- Gives an M4 ring terminal a threaded seat on the side of a resin casting, and connects it to an electrode inside.
- Depths run inward from the flat resin seat round it.
- A Ø2.5 brass wire crosses its axis at right angles, 14.1 deep, and must be joined to it for good. The wire stands out on both sides.
- A gasket groove's floor lies 9 mm to one side of the axis; keep at least 5 mm of resin there.
- A screw in the thread holds the part in the mould. Resin arrives under pressure at 140 °C and must stay out of the thread.
- The terminal must press on metal, not on resin.
- 20,000 a year, each handled once on the lathe if possible.

Free-cutting brass brazes well and suits an automatic lathe, which can turn, drill and tap it in one grip. Only the cross hole needs a jig.

The insert is Ø7, which leaves 5.5 mm of resin to the groove, and 18 mm long. Its face stands 0.4 mm proud of the seat, so the ring terminal lands on brass.

Measured from that face, the M4 thread is 8 mm deep in a blind hole drilled to 11. The drill's point ends at 11.6 and the cross hole begins at 13.2, so 1.6 mm of solid brass keeps resin out of the thread. The cross hole is Ø2.6 and goes right through: braze can vent, and the far side shows whether it has flowed. The wire in it then locks the insert against the screw's pull and torque. Both end edges have a 0.3 mm chamfer.

The model, in build123d:

```python
"""Tap insert. Z = 0 is its outer face, 0.4 mm proud of the resin seat; depths run toward -Z."""

from math import radians, tan
from build123d import *

DRILL_POINT = 140
INSERT_D = 7
INSERT_CHAMFER = 0.3
TAP_D = 4
TAP_DRILL = 3.3
TAP_MOUTH_D = 4.6
INSERT_L, TAP_L, TAP_DRILL_L = 18, 8, 11
CROSS_D, CROSS_AT = 2.6, 14.5  # the lead is brazed right through this hole, and anchors the insert


def lean(length, angle):
    """How far a face at that angle runs out over that length."""
    return length * tan(radians(angle))


def drill_tip(d):
    return lean(d / 2, 90 - DRILL_POINT / 2)


def insert_solid():
    with BuildPart() as insert:
        Cylinder(INSERT_D / 2, INSERT_L, align=(Align.CENTER, Align.CENTER, Align.MAX))
        chamfer(insert.edges().filter_by(GeomType.CIRCLE), INSERT_CHAMFER)
    return insert.part


with BuildPart() as insert:
    add(insert_solid())
    with BuildSketch(Plane.XZ):  # the thread is blind, so no resin gets in
        Polygon(
            (0, 0), (0, -TAP_DRILL_L - drill_tip(TAP_DRILL)), (TAP_DRILL / 2, -TAP_DRILL_L), (TAP_DRILL / 2, -TAP_L),
            (TAP_D / 2, -TAP_L), (TAP_D / 2, (TAP_D - TAP_MOUTH_D) / 2), (TAP_MOUTH_D / 2, 0), align=None)
    revolve(axis=Axis.Z, mode=Mode.SUBTRACT)
    with BuildSketch(Plane.YZ), Locations((0, -CROSS_AT)):
        Circle(CROSS_D / 2)
    extrude(amount=INSERT_D, both=True, mode=Mode.SUBTRACT)

result = insert.part
```
